600 of these shafts a year join two pulleys in a robot's wrist drive and carry them below a pair of bearings. Measured up from the lower end, a pinion fills 0 to 33.5 mm; it is bored 15 with a 5 mm keyway and has a recess 20 mm across and 2 deep at its lower face. A wheel hub, bored 14.97 with the same keyway, fills 33.5 to 43. Two 6202 bearings follow, their inner rings at 43 to 54 and 94 to 105, with a loose spacer between. The whole stack must stay together on the shaft, and above it there is room. Peak torque from wheel to pinion is 14.7 N m, and the pinion's belt pulls sideways with 1,026 N at height 16.5.

Everything slides on from one end, so the shaft has a head at the bottom and a circlip at the top. The head, 19 mm across and 2 high, sinks into the pinion's recess. The circlip groove begins at 105 mm, right above the upper bearing, and 3 mm of shaft stands beyond it.

The shank is 15.012 mm all along, ground last. That gives the bearings' inner rings a light press and the wheel 0.04 mm of grip. One keyway, 36 mm long, serves both pulleys with a single key, so they can't shift against each other.

Bending is worst near the keyway's end. Taken at 42.5 mm on the fully grooved section, 1,026 × 26 = 26.7 N m on about 259 mm³ gives 103 MPa, before belt pretension. C45 carries that as a peak; how the keyway's notch stands up to constant reversals is to be tested. It is turned from bar against a centre, which keeps the 109 mm length straight.

The part in build123d (millimetres):

```python
"""Pinion shaft."""

from build123d import *

PRESS = 0.012
LEAD_IN = 0.5
KEY_DEEP = {5: (3, 2.3), 6: (3.5, 2.8)}
IDLER_PLATE_Z = 401.5
BEARING_BORE = 15
BEARING_W = 11
BEARING_SPAN = 40
HOUSING_FLANGE_T = 4
PINION_Z = 354.5
WHEEL_Z = 388
IDLER_KEY = (5, 36)
PINION_HEAD = (19, 2)
PINION_END = 3
CIRCLIP_GROOVE = (14.3, 1.1)  # DIN 471, 15 x 1
UP = (0, 0, 1)
FORE = (1, 0, 0)


def turned(profile, rounds=(), chamfers=()):
    """A solid of revolution about z from (radius, z) corners; rounds: (corner, radius) pairs; chamfers: corners that get a lead-in."""
    with BuildPart() as body:
        with BuildSketch(Plane.XZ) as half:
            Polygon(*profile, align=None)
            for corner, radius in rounds:
                fillet(half.vertices().sort_by_distance((*corner, 0))[0], radius)
            for corner in chamfers:
                chamfer(half.vertices().sort_by_distance((*corner, 0))[0], LEAD_IN)
        revolve(axis=Axis.Z)
    return body.part


def keyway_floor(shaft, key, at):
    """The floor of a keyway on the +x side of a shaft."""
    return Plane((shaft / 2 - KEY_DEEP[key][0], 0, at), UP, FORE)


HOUSING_Z, HOUSING_H = IDLER_PLATE_Z - HOUSING_FLANGE_T, 2 * BEARING_W + BEARING_SPAN
WHEEL_HUB_H = HOUSING_Z - WHEEL_Z
PINION_H, CIRCLIP_AT = WHEEL_Z - PINION_Z, HOUSING_Z + HOUSING_H - PINION_Z
PINION_L = CIRCLIP_AT + CIRCLIP_GROOVE[1] + PINION_END
IDLER_KEYWAY = keyway_floor(BEARING_BORE, IDLER_KEY[0], PINION_H + WHEEL_HUB_H - 0.5 - IDLER_KEY[1] / 2)  # one key for pinion and wheel

r, head, groove, over = (BEARING_BORE + PRESS) / 2, PINION_HEAD[0] / 2, CIRCLIP_GROOVE[0] / 2, CIRCLIP_AT + CIRCLIP_GROOVE[1]
with BuildPart() as shaft:
    add(turned([(0, 0), (head, 0), (head, PINION_HEAD[1]), (r, PINION_HEAD[1]), (r, CIRCLIP_AT), (groove, CIRCLIP_AT), (groove, over), (r, over), (r, PINION_L), (0, PINION_L)],
               chamfers=[(head, 0), (r, PINION_L)]))
    with BuildSketch(IDLER_KEYWAY):
        SlotOverall(IDLER_KEY[1], IDLER_KEY[0])
    extrude(amount=IDLER_KEY[0], mode=Mode.SUBTRACT)

result = shaft.part
```
